One half of a filament extruder's gearbox sits on a NEMA 17 motor (22 x 2 mm pilot, M3 on a 31 mm square). From the centre of the motor's face (x right, y up, z forward) it holds an 8 x 2.5 mm bearing at (-2.8, 13.2, 2.2), 3 mm pins at (13, -2.5) from z 2.2 and (-10, -4.6) from z 8.5, lets a 21.7 mm gear on the bearing's axis show through the roof, stops a lever there at x 13.9, passes a 7 mm spring and its screw at y 5, z 9.6, and meets the other half at z 12.5. A finned block with 6 mm sockets at (±15.5, -15.5) hangs on it with 80 N, its left screw's clamp to be taken at z 10.4; carriage screws enter both sides 3.5 mm at y 14 and -4.3, z 4.3; 100,000 a year.

So many seats on one wall call for a casting: aluminium A380, die cast with slides, drafted 2 degrees inside, with 0.3 mm of stock where a seat is machined.

The plate is 2.2 mm thick, so the 2 mm pilot enters its 22.05 mm hole without touching anything in front. The bearing sits in a boss on that plate. The lever's pin is pressed into a solid pad from z 6.2 down to the plate, 4 mm of grip.

Below, two spigots are machined to 5.96 mm and stand 1.6 mm high; they take the 80 N in shear, so the screw needn't. The left one runs on as a 5.2 mm pillar to z 10.4 and takes the clamp past the fins.

The roof is open over the gear, and the opening's right edge is the lever's stop. A 7.5 mm notch admits the spring from the left, and a 4 mm hole at the right lets the screw's tip run free.

CAD program (CadQuery, mm):

```python
"""Rear housing."""

from math import acos, atan2, cos, hypot, radians, sin, sqrt, tan
import cadquery as cq

SIDE = 42
CORNER = 4
BOLT_PITCH = 31
PILOT_D = 22
HALF, BOLT = SIDE / 2, BOLT_PITCH / 2
M3 = 3
M3_CORE = 2.5
M3_CLEAR = 3.4
THREAD_MOUTH = 3.4
DOWEL = 8
PIN_DRILL_D = 2.8
PIN_PRESS_D = 2.99
PIN_ROOM = 0.3
DRILL_POINT, PAST_TOOL = 140, 0.8  # a blind hole is drilled deeper than it is reamed or tapped
MODULE, WHEEL_TEETH = 0.5, 42
WHEEL_X = -2.8
PINION_TEETH = 12
CENTRES = MODULE * (PINION_TEETH + WHEEL_TEETH) / 2
ROLLER_Y = sqrt(CENTRES**2 - WHEEL_X**2)
BEARING_D = 8
BEARING_W = 2.5
RELIEF_D = 6.6
RUN = 0.04
PLATE, SPLIT = 2.2, 12.5
UNDERSIDE = -7.8
GROOVE_Y, GROOVE_MOUTH, GROOVE_FLOOR, GROOVE_DEPTH, GROOVE_R = 5, 12, 5, 4, 2
SLOT_LEFT, SLOT_RIGHT, SLOT_FRONT = -12.6, 6.9, 6.5
NOTCH_W = 7.5
UPPER_HOLE_Y, LOWER_HOLE_Y = 14, -4.3
REAR_HOLE_Z = 4.3
SIDE_TAP, PAD_TAP = 5.2, 4.6  # through the wall, and blind beside the pivot pin, for screws that reach 3.5 mm in; the right side has the same holes
REAR_HOLES = [(UPPER_HOLE_Y, REAR_HOLE_Z), (LOWER_HOLE_Y, REAR_HOLE_Z)]
DRAFT, OUTER_DRAFT, STOCK = 2, 1, 0.3
WALL = 1.6
CEILING = 19.2
ROOM_R = 1
ROOT_R = 0.5
ROOM_X, CHANNEL = 14.7, 2.1  # the side wall, and how closely it wraps the long screw's shank
ROOM = [(17.4, UNDERSIDE + WALL), (17.4, -1), (ROOM_X, 1.7), (ROOM_X, BOLT - CHANNEL), (BOLT + CHANNEL, BOLT - CHANNEL),
        (BOLT + CHANNEL, BOLT + CHANNEL), (BOLT, BOLT + CHANNEL), (ROOM_X, CEILING)]  # right half
BOSS_D, BEARING_BOSS_D, PILOT_SEAT_D = 5.6, 10.8, PILOT_D + 0.05
PIVOT, DOWEL_AT = (13, -2.5), (-10, -4.6)
PIVOT_BACK = 6.2
PAD_TOP = 2.2
SPIGOT_D, SPIGOT_H = 6, 1.6  # two machined spigots locate the heatsink's back wall and take the filament's push
PILLAR_D = 5.2
PILLAR_H = 8.2
ROOF_CUT = CEILING - 1
LIP_Y, LIP_RISE = 20.1, 1.3  # behind the lever, the roof is bevelled underneath up to a lip
LEVER_X = 9.2
LEVER_T = 3.5
STROKE = 3
NUT_X = 10.8
WINDOW_RIGHT = LEVER_X + LEVER_T + (HALF - PIVOT[1]) * tan(radians(STROKE))
TENSION_Z = 9.6
TIP_HOLE_D = 4  # in the right wall, where the screw's tip runs free
WHEEL_AT = (WHEEL_X, ROLLER_Y)
UPPER_BOLTS = [(-BOLT, BOLT), (BOLT, BOLT)]
LOWER_BOLTS = [(-BOLT, -BOLT), (BOLT, -BOLT)]
REAR_PINS = [(DOWEL_AT, SPLIT, SPLIT - DOWEL / 2 - PIN_ROOM), (PIVOT, PIVOT_BACK, PLATE)]


def side_groove():
    """The groove in the right side, with draft on its end."""
    mouth, floor = GROOVE_MOUTH / 2, GROOVE_FLOOR / 2
    points = [(HALF + 1, -mouth), (HALF + 1, mouth), (HALF, mouth), (HALF - GROOVE_DEPTH, floor), (HALF - GROOVE_DEPTH, -floor), (HALF, -mouth)]
    groove = (
        cq.Workplane("XY", origin=(0, GROOVE_Y, PLATE))
        .polyline(points).close()
        .extrude(SPLIT)
        .edges("|Z").edges("<X").fillet(GROOVE_R)
    )
    end = (
        cq.Workplane("XZ")
        .polyline([(HALF, PLATE), (0, PLATE), (0, PLATE + HALF * tan(radians(DRAFT * 2)))]).close()
        .extrude(HALF, both=True)
    )
    return groove.cut(end)


def room(floor, root=ROOT_R, pad=False):
    """The inside of a housing, round the dowel's boss and any pivot pad, drafted from the split down to its floor."""
    bottom = UNDERSIDE + WALL
    right = ROOM
    if pad:
        # the seat of the pivot pin and the lever's thrust face, run into the lower right corner
        pad_left = PIVOT[0] - BOSS_D / 2
        right = [(pad_left, bottom), (pad_left, PAD_TOP), (ROOM_X, PAD_TOP), *ROOM[3:]]
    x, y = DOWEL_AT
    reach = sqrt((BOSS_D / 2) ** 2 - (bottom - y) ** 2)
    outline = (
        cq.Workplane("XY")
        .moveTo(x + reach, bottom)
        .polyline([*right, *[(-px, py) for px, py in reversed(ROOM)]], includeCurrent=True)
        .lineTo(x - reach, bottom)
        .threePointArc((x, y + BOSS_D / 2), (x + reach, bottom))
        .close()
    )
    sketch = cq.Sketch().face(outline.val()).vertices().fillet(ROOM_R).reset()
    shape = cq.Workplane("XY", origin=(0, 0, SPLIT)).placeSketch(sketch).extrude(floor - SPLIT, taper=DRAFT)
    if root:
        shape = shape.faces("<Z").edges().fillet(root)
    return shape


def boss(at, diameter, top, foot):
    """A drafted round boss, of that diameter at its top."""
    return (
        cq.Workplane("XY", origin=(*at, foot))
        .circle(diameter / 2 + (top - foot) * tan(radians(DRAFT)))
        .extrude(top - foot, taper=DRAFT)
    )


def point_length(diameter):
    return diameter / 2 / tan(radians(DRILL_POINT / 2))


def blind_hole(diameter, depth, drill, mouth=None):
    """A reamed or tapped hole below z = 0, with the drilled end under it."""
    start = [(mouth / 2, 0), (diameter / 2, (diameter - mouth) / 2)] if mouth else [(diameter / 2, 0)]
    floor = depth + PAST_TOOL
    return (
        cq.Workplane("XZ")
        .polyline([(0, 0), *start, (diameter / 2, -depth), (drill / 2, -depth), (drill / 2, -floor), (0, -floor - point_length(drill))])
        .close()
        .revolve(360, (0, 0, 0), (0, 1, 0))
    )


def rear_outside():
    body = cq.Workplane("XY").rect(SIDE, SIDE).extrude(SPLIT).edges("|Z").chamfer(CORNER)
    # the underside and the grooves' ends have draft
    below = (
        cq.Workplane("YZ")
        .polyline([(-HALF, PLATE), (UNDERSIDE, PLATE), (UNDERSIDE + (SPLIT - PLATE) * tan(radians(OUTER_DRAFT)), SPLIT), (-HALF, SPLIT)])
        .close()
        .extrude(HALF, both=True)
    )
    groove = side_groove()
    return body.cut(below).cut(groove).cut(groove.mirror("YZ"))


def rear_roof_opening():
    """The wheel's slot, and the gap that takes the front housing's roof and the lever."""
    return (
        cq.Workplane("ZX", origin=(0, HALF, 0))
        .polyline([(PLATE, SLOT_LEFT), (SPLIT, SLOT_LEFT), (SPLIT, WINDOW_RIGHT), (SLOT_FRONT, WINDOW_RIGHT), (SLOT_FRONT, SLOT_RIGHT), (PLATE, SLOT_RIGHT)])
        .close()
        .extrude(ROOF_CUT - HALF)
    )


def spring_notch():
    """A round notch whose sides run tangentially out to a slightly wider mouth at the split."""
    radius, half_mouth, rise = NOTCH_W / 2, NOTCH_W / 2 + 0.2, SPLIT - TENSION_Z
    angle = atan2(rise, half_mouth) - acos(radius / hypot(half_mouth, rise))
    x, y = radius * cos(angle), radius * sin(angle)
    return (
        cq.Workplane("YZ", origin=(-HALF, GROOVE_Y, TENSION_Z))
        .moveTo(-half_mouth, rise + 2)
        .lineTo(-half_mouth, rise)
        .lineTo(-x, y)
        .threePointArc((0, -radius), (x, y))
        .lineTo(half_mouth, rise)
        .lineTo(half_mouth, rise + 2)
        .close()
        .extrude(HALF + SLOT_LEFT)
    )


def rear_casting():
    pilot_room = room(PLATE, 0, pad=True).intersect(cq.Workplane("XY").cylinder(SPLIT, PILOT_D / 2 + STOCK))
    # bevel over the lever's shoulder
    bevel = (
        cq.Workplane("YZ", origin=(SLOT_RIGHT, 0, 0))
        .polyline([(LIP_Y - LIP_RISE, PLATE + ROOT_R), (LIP_Y, SLOT_FRONT), (LIP_Y - LIP_RISE, SLOT_FRONT)])
        .close()
        .extrude(WINDOW_RIGHT - SLOT_RIGHT)
    )
    return (
        rear_outside()
        .cut(room(PLATE, pad=True))
        .cut(room(PIVOT_BACK))
        .cut(pilot_room)
        .cut(rear_roof_opening())
        .cut(bevel)
        # notch for the tension spring
        .cut(spring_notch())
        # bosses and cored holes
        .union(boss(WHEEL_AT, BEARING_BOSS_D, PLATE + BEARING_W, PLATE))
        .cut(boss(WHEEL_AT, RELIEF_D, PLATE, 0))
    )


housing = rear_casting()
housing = housing.cut(cq.Workplane("XY").circle(PILOT_SEAT_D / 2).extrude(PLATE))  # takes the NEMA 17 pilot
housing = housing.cut(cq.Workplane("XY", origin=(*WHEEL_AT, PLATE)).circle(BEARING_D / 2).extrude(BEARING_W))
# spigots and pillar, machined to size
plate_top = cq.Workplane("XY", origin=(0, 0, PLATE))
housing = housing.union(plate_top.pushPoints(LOWER_BOLTS).circle((SPIGOT_D - RUN) / 2).extrude(SPIGOT_H))
housing = housing.union(
    cq.Workplane("XY", origin=(*LOWER_BOLTS[0], PLATE)).circle(PILLAR_D / 2).extrude(PILLAR_H)
)
housing = housing.cut(
    cq.Workplane("XY").pushPoints(UPPER_BOLTS + LOWER_BOLTS).circle(M3_CLEAR / 2).extrude(2 * SPLIT, both=True)
)
for at, mouth, end in REAR_PINS:
    housing = housing.cut(blind_hole(PIN_PRESS_D, mouth - end, PIN_DRILL_D).translate((*at, mouth)))
housing = housing.cut(
    cq.Workplane("YZ", origin=(NUT_X, GROOVE_Y, TENSION_Z)).circle(TIP_HOLE_D / 2).extrude(HALF - NUT_X)
)
for side in (-1, 1):
    for y, z in REAR_HOLES:
        depth = PAD_TAP if side > 0 and y < PAD_TOP else SIDE_TAP
        tap = blind_hole(M3, depth, M3_CORE, THREAD_MOUTH)
        housing = housing.cut(tap.rotate((0, 0, 0), (0, 1, 0), side * 90).translate((side * HALF, y, z)))

result = housing
```
